- Base of a tabletop track; carries two rails, the drive and the end stops. One is needed a year.
- Datum: top face, middle of the track; x right, y back, z up.
- Rails: x = ±500, centred on y = ±41, feet 32 wide. 3.5 mm screws every 100 from x = -450 to 450, 11 either side of each centre, 15 deep.
- 4 mm screws from above: (-635, 0), (-477, ±11), (460, ±11), (480, ±11), up to 26 deep. The block at the first reaches x = -660.
- Right end face at x = 500: two 4 mm screws at y = -45, z = -9 and -29, 33 deep.
- Below: feet at (465, ±38), each held by a 4 mm screw, 19 deep. The left end lies on a support from x = -553 to -313.
- Back face: cable clip at x = -100, z = -19, held by a 4 mm screw, 24 deep.
- A bar swings past at y = -69; stay behind y = -65.
- Loads: 8.5 kg in all; 420 N along x at either stop.
- Dry rooms, carried often.

This is a long, flat beam that has to hold many wood screws, so it is oak, sawn to 1,165 x 120 x 38 mm and drilled. The 120 mm width leaves 3 mm outside the rails' feet and 9 mm to the swinging bar. The length runs from the fixed end at x = 500 to x = -665, just past the block at the left.

The thickness comes from the end face: two screws 20 mm apart still have 7 mm of wood above and below them. It also allows 27 mm pilots for the 4 mm screws from above without breaking through. The end-face pilots go 34 mm deep, because end grain holds a screw less well. Pilots are 2.5 mm for the 3.5 mm screws and 2.8 mm for the 4 mm ones. The long edges are rounded by 1.5 mm for carrying.

CAD program (FreeCAD, mm):

```python
"""Plank."""

import FreeCAD as App
import Part
from FreeCAD import Vector

PLANK_L, PLANK_W, PLANK_T, PLANK_EDGE = 1165, 120, 38, 1.5
RUBBER_FEET = [(465, -38), (465, 38)]  # carry the motor end, as high as the support at the other
RUBBER_PILOT_DEPTH = 20
PILOT = {2.9: 2, 3.5: 2.5, 4: 2.8}
RAIL_L = 1000
RAIL_GAUGE = 82
RAIL_PITCH = 100
RAIL_HOLES = 10
RAIL_HOLE_SPAN = 22
RAIL_XS = [(k - (RAIL_HOLES - 1) / 2) * RAIL_PITCH for k in range(RAIL_HOLES)]
RAIL_YS = (-RAIL_GAUGE / 2, RAIL_GAUGE / 2)
RAIL_SCREWS = [(x, y + side * RAIL_HOLE_SPAN / 2) for y in RAIL_YS for side in (-1, 1) for x in RAIL_XS]
DECK_PILOT_DEPTH, BLOCK_PILOT_DEPTH, END_PILOT_DEPTH = 18, 27, 34
PLANK_END = RAIL_L / 2
MOTOR_X = 522
RETURN_X = -536
STOP_XS = (-465, 451)
STOP_BLOCK_L = 24
BLOCK_SCREW_YS = (-11, 11)
STOP_BLOCK_SCREWS = [(STOP_XS[0] - STOP_BLOCK_L / 2, y) for y in BLOCK_SCREW_YS]
CORD_CLAMP_AT = (-100, PLANK_W / 2, -PLANK_T / 2)
TENSION_X = -99
MOTOR_PLATE_SCREWS = [(x, y) for x in (-62, -42) for y in BLOCK_SCREW_YS]
ANGLE_T = 2
ANGLE_HOLE_AT = 15
ANGLE_ZS = (-9, -29)
HOUSING_Y = -51
HOUSING_T = 19
ANGLE_Y = HOUSING_Y + HOUSING_T + ANGLE_T
UP = Vector(0, 0, 1)
DOWN = Vector(0, 0, -1)
RIGHT = Vector(1, 0, 0)
BACK = Vector(0, 1, 0)


def hole(at, way, diameter, depth):
    """A hole in a face that looks along way: it goes in against it."""
    return Part.makeCylinder(diameter / 2, depth, Vector(*at), way * -1)


plank = Part.makeBox(PLANK_L, PLANK_W, PLANK_T, Vector(PLANK_END - PLANK_L, -PLANK_W / 2, -PLANK_T))
long_edges = [e for e in plank.Edges if abs(e.Length - PLANK_L) < 0.001]
plank = plank.makeFillet(PLANK_EDGE, long_edges)

holes = [hole((x, y, 0), UP, PILOT[3.5], DECK_PILOT_DEPTH) for x, y in RAIL_SCREWS]
block_screws = [(RETURN_X + TENSION_X, 0), *STOP_BLOCK_SCREWS, *[(MOTOR_X + x, y) for x, y in MOTOR_PLATE_SCREWS]]
holes += [hole((x, y, 0), UP, PILOT[4], BLOCK_PILOT_DEPTH) for x, y in block_screws]
holes.append(hole(CORD_CLAMP_AT, BACK, PILOT[4], BLOCK_PILOT_DEPTH))
holes += [hole((x, y, -PLANK_T), DOWN, PILOT[4], RUBBER_PILOT_DEPTH) for x, y in RUBBER_FEET]
holes += [hole((PLANK_END, ANGLE_Y - ANGLE_HOLE_AT, z), RIGHT, PILOT[4], END_PILOT_DEPTH) for z in ANGLE_ZS]

result = plank.cut(holes)
Part.show(result)
```
